- Output shaft of a small robot's wheel gearbox. z runs outward from the motor's face.
- An idle gear, bore 3.1 mm, spins freely on its inner end from z 7.6 to 16.6.
- The last gear, bore 5.92 mm, z 16.7 to 20.7, must turn with the shaft.
- Two sintered bushes, bore 6.02 mm: z 21 to 27 and 31 to 37. A rubber lip seal follows at z 37.3 to 39.3.
- The wheel has a square hole of 4.26 mm, z 40.2 to 45.5. It must stay on, yet come off outward for service.
- Loads: 24 N radially at z 34.5; 0.35 N m rated, 0.6 N m peak.
- Outer end in water and detergent, inner end in grease.
- Quantity: 200,000 a year.

Water reaches the seal and the wheel, so the shaft is stainless steel. Its steps all lie on one axis, and I turn it from ground bar on a sliding-head lathe, which also mills the square and cuts the groove. Cold heading would waste less, but the 3 mm stub would lose 1 − (3/6)² = 75% of its area, too much for stainless steel without annealing between blows.

Only the journal needs precision. It is ground to 5.98 mm, which leaves 0.04 mm in the bushes and gives the lip a smooth track. A rolled knurl at its inner end grips the last gear. A smooth seat would be only 0.06 mm larger than the gear's bore; the gear is glass-filled nylon, whose grip fades, so it could slip. The straight knurl runs from z 17.3 to 20.5 and measures 6.15 mm over its crests, which bite (6.15 − 5.92) / 2 = 0.115 mm into the bore. At 0.6 N m its 47 crests press on the nylon with 600 / 3 / (47 × 0.115 × 3.2) = 12 MPa; even damp, it bears about 100 MPa. The crests are wider than the bushes' bore, so the gear goes on over the stub and the bushes from the square's end.

The square is 4.2 mm across flats. Its 5.94 mm diagonal just fits inside the journal's diameter, so the corners stay full and the bushes pass over them. They would cut the seal's lip, which is tighter than the journal: the seal goes on last, over a thin tapered sleeve that covers the square and is then drawn off. At 0.6 N m its torsional stress is 600 / (0.208 × 4.2³) = 39 MPa. Beyond the wheel a groove, 3.2 mm at its root, takes a spring clip. No torque passes the groove.

The part in CadQuery (millimetres):

```python
"""Wheel axle. A stub for the idle gear, a knurl for the last gear, the ground journal, a square for the wheel and a groove for its clip."""

import math
import cadquery as cq

PIN = 3
CLUSTER_Z = (2.7, 7.6, 11.8)
WHEEL_GEAR_Z = 16.7
SQUARE_Z = (40.2, 45.5)
JOURNAL = 6
SQUARE = 4.2
CLIP_GROOVE = (3.2, 0.65)
KNURL, KNURL_TEETH = (6.15, 5.81), 47  # over its crests and in its grooves: rolling sinks these as far as it raises the crests
KNURL_Z = (WHEEL_GEAR_Z + 0.6, WHEEL_GEAR_Z + 3.8)


def polar(r, angle):
    return r * math.cos(math.radians(angle)), r * math.sin(math.radians(angle))


KNURL_PLAN = [polar(KNURL[k % 2] / 2, 180 * k / KNURL_TEETH) for k in range(2 * KNURL_TEETH)]
AXLE_GROOVE = SQUARE_Z[1] + 0.05
AXLE_PROFILE = [(PIN / 2 - 0.3, CLUSTER_Z[1] + 0.1), (PIN / 2, CLUSTER_Z[1] + 0.4), (PIN / 2, WHEEL_GEAR_Z), (JOURNAL / 2 - 0.01, WHEEL_GEAR_Z + 0.6), (JOURNAL / 2 - 0.01, SQUARE_Z[1] - 0.2),
                (2, SQUARE_Z[1] - 0.2), (2, AXLE_GROOVE + 1.5), (1.7, AXLE_GROOVE + 1.8)]

axle = (
    cq.Workplane("XZ")
    .polyline([(0, AXLE_PROFILE[0][1]), *AXLE_PROFILE, (0, AXLE_PROFILE[-1][1])])
    .close()
    .revolve(360, (0, 0, 0), (0, 1, 0))
)

# The knurl takes the place of the smooth seat
knurl_length = KNURL_Z[1] - KNURL_Z[0]
seat = cq.Workplane("XY", origin=(0, 0, KNURL_Z[0])).circle(PIN / 2 + 2).circle(PIN / 2).extrude(knurl_length)
knurl = cq.Workplane("XY", origin=(0, 0, KNURL_Z[0])).polyline(KNURL_PLAN).close().extrude(knurl_length)
axle = axle.cut(seat).union(knurl)

around_square = (
    cq.Workplane("XY", origin=(0, 0, SQUARE_Z[0]))
    .rect(SQUARE + 4, SQUARE + 4)
    .rect(SQUARE, SQUARE)
    .extrude(SQUARE_Z[1] - SQUARE_Z[0])
)
clip_groove = (
    cq.Workplane("XY", origin=(0, 0, AXLE_GROOVE))
    .circle(CLIP_GROOVE[0] / 2 + 2)
    .circle(CLIP_GROOVE[0] / 2)
    .extrude(CLIP_GROOVE[1])
)

result = axle.cut(around_square).cut(clip_groove)
```
